Inside the sealed box of a pool robot, a lithium pack lies under the circuit board. We need one part that holds the pack down and keeps the board's solder pins away from the cells.

Datum: the tops of four bosses in the box, at x ±72, y ±29, drilled for 2.9 mm screws. The box is 160 x 74 inside at its floor and a little wider above. Six cells lie side by side, 111.6 in x and 66 in y, with their tops 1.4 below datum. A foam pad, 108 x 60 x 2 when free, goes between cells and clamp, and another like it lies under the cells. Two ribs on the box's floor hold the pack in x. The board, 156 x 70, has holes over the bosses, and its underside must lie 6.1 above datum. Three pack wires rise at x 42 to 50, y -31.5, through a notch in the board's edge, 12 wide and 7 deep.

For rough handling take 30 g on the 0.3 kg pack, which is 90 N upward. The material must not keep burning. 20,000 a year.

Beside lithium cells the plastic must put itself out, so it is ABS V0. A 3 mm plate, 156 x 73.6 mm, rests on the four bosses and makes a closed wall between pins and cells. At that height it squeezes the 2 mm pad to 1.4 mm, which holds the pack without a hard spot.

Posts on the plate carry the board at 6.1 mm. The same four screws pass through board, post and plate into the box, so the clamp needs none of its own.

Two ribs, 2 mm thick and about 14 mm deep, run along the edges just inside the box's walls. The squeezed pad pushes on them too, and all the time: a soft foam that gives 10 kPa at this squeeze adds 0.01 x 108 x 60 = 65 N. Both loads come through the pad, on the middle 108 mm. Taken alone over the 144 mm between screws, the ribs see at most (90 + 65) x (144 / 4 - 108 / 8) / 131 = 27 MPa, about two thirds of what ABS bears. A stiff foam would push several times harder, so the pad must give no more than 10 kPa at 1.4 mm. Short ribs reach down in front of the cells' ends with 0.2 mm of gap and stop the pack sliding in y; the box's own ribs stop it in x. A 14 x 9.4 mm hole lets the wires up.

CAD program (CadQuery, mm):

```python
"""Battery clamp. It presses the pack between its pads, holds the cells' ends, and is a hard wall under the board's pins."""

import cadquery as cq

SIDES = (1, -1)  # starboard, port
WALL = 2.5
DRAFT, RIB_DRAFT = 1.0, 0.6
BOSS = 6.5
CLEAR = 3.3
BOX_Z = 114
BOX_L = 74
BOARD_W = 156
BOARD_L = 70
BOARD_Z = 144
BOARD_SCREWS = [(s * 72, y) for s in SIDES for y in (-29, 29)]
NOTCH_X = 46
NOTCH_W = 12
CELL_D = 18.6
CELL_L = 66
BATTERY_PAD, PAD_SQUEEZE = (108, 60, 4, 2), 0.6  # width, length, corner, thickness
PACK_Z = BOX_Z + WALL + BATTERY_PAD[3] - PAD_SQUEEZE
CLAMP_Z, CLAMP_T = PACK_Z + CELL_D + BATTERY_PAD[3] - PAD_SQUEEZE, 3  # the plate between cells and board


def rounded(w, h, r):
    return cq.Sketch().rect(w, h).vertices().fillet(r)


def downward(z):
    """A workplane at height z that faces down."""
    return cq.Workplane("XY", origin=(0, 0, z)).workplane(invert=True)


half = BOX_L / 2 - 0.2

plate = cq.Workplane("XY").placeSketch(rounded(BOARD_W, 2 * half, 8)).extrude(CLAMP_T, taper=DRAFT)
walls = (
    downward(0.5)
    .pushPoints([(0, s * (half - 1.2)) for s in SIDES])
    .rect(124, 2)
    .extrude(14, taper=RIB_DRAFT)
)
ribs = (
    downward(0.5)
    .pushPoints([(x * CELL_D, s * (CELL_L / 2 + 1.5)) for s in SIDES for x in (-2.5, -0.5, 1.5)])
    .rect(1.6, 2.6)
    .extrude(12, taper=RIB_DRAFT)
)
bosses = (
    downward(BOARD_Z - CLAMP_Z)
    .pushPoints(BOARD_SCREWS)
    .circle(BOSS / 2)
    .extrude(4, taper=-RIB_DRAFT)
)
screws = (
    cq.Workplane("XY", origin=(0, 0, -1))
    .pushPoints(BOARD_SCREWS)
    .circle((CLEAR - 0.1) / 2)
    .extrude(9, taper=-RIB_DRAFT)
)
notch = (
    cq.Workplane("XY", origin=(NOTCH_X, 5.2 - BOARD_L / 2, 0))
    .placeSketch(rounded(NOTCH_W + 2, 9.4, 1))
    .extrude(CLAMP_T, taper=-RIB_DRAFT)
)

result = plate.union(walls).union(ribs).union(bosses).cut(screws).cut(notch)
```
